- Purpose: closes a service opening over circuit boards in a robot's deck.
- Deck: a recess of 74.6 × 144.6 mm, 3 mm deep, with 8.5 mm corner radii. The opening inside it is 50 × 120 mm.
- Threads: ten M3 in the recess floor. From its centre they lie at (±32, ±22), (±32, ±65) and (0, ±67) mm.
- Seal: a foam gasket in a rebate round the opening pushes up on the hatch. Outside it the recess floor is bare metal.
- Above: a turret base sweeps over, 3 mm above the deck's surface, and must touch neither hatch nor screws.
- Load: a 10 kg object set down hard, 200 N at the middle.
- Rain and hosing, IP66. Hands touch the edges.
- 50 a year.

With only 3 mm of air under the turret, the hatch has to lie flush. A flat 3 mm plate fills the recess exactly, and M3 button heads stand 1.7 mm proud, which leaves 1.3 mm.

The plate measures 74 × 144 mm, so it has 0.3 mm of play all round. It rests on the bare metal outside the gasket, so the screws can't crush the foam. The ten screws, none more than 44 mm from the next along the long sides, hold it down against the foam.

Between the bare metal edges, 58 mm apart, 200 N at mid-span on a strip 50 mm wide gives 2,900 N mm / 75 mm³ = 39 MPa, far below the yield of aluminium 6061-T6.

Outline and 3.4 mm holes are cut by laser in one go, with no bends or threads. Tumbling then takes the sharpness off the edges.

CAD program (CadQuery, mm):

```python
"""Deck hatch. The recess's centre is at x = 100, y = 0 here, and the hatch's underside at z = 0."""

import cadquery as cq

CLEARANCE = {3: 3.4, 4: 4.5, 5: 5.5, 6: 6.6, 8: 9, 10: 11}
CORNER = 8.5  # inside corners of milled pockets
HATCH, HATCH_T = (63, -72, 137, 72), 3
HATCH_SCREWS = [(x, y) for x in (68, 132) for y in (-65, -22, 22, 65)] + [(100, -67), (100, 67)]

x0, y0, x1, y1 = HATCH

result = (
    cq.Workplane("XY")
    .center((x0 + x1) / 2, (y0 + y1) / 2)
    .rect(x1 - x0, y1 - y0)
    .extrude(HATCH_T)
    .edges("|Z")
    .fillet(CORNER)
)

holes = cq.Workplane("XY").pushPoints(HATCH_SCREWS).circle(CLEARANCE[3] / 2).extrude(HATCH_T)
result = result.cut(holes)
```
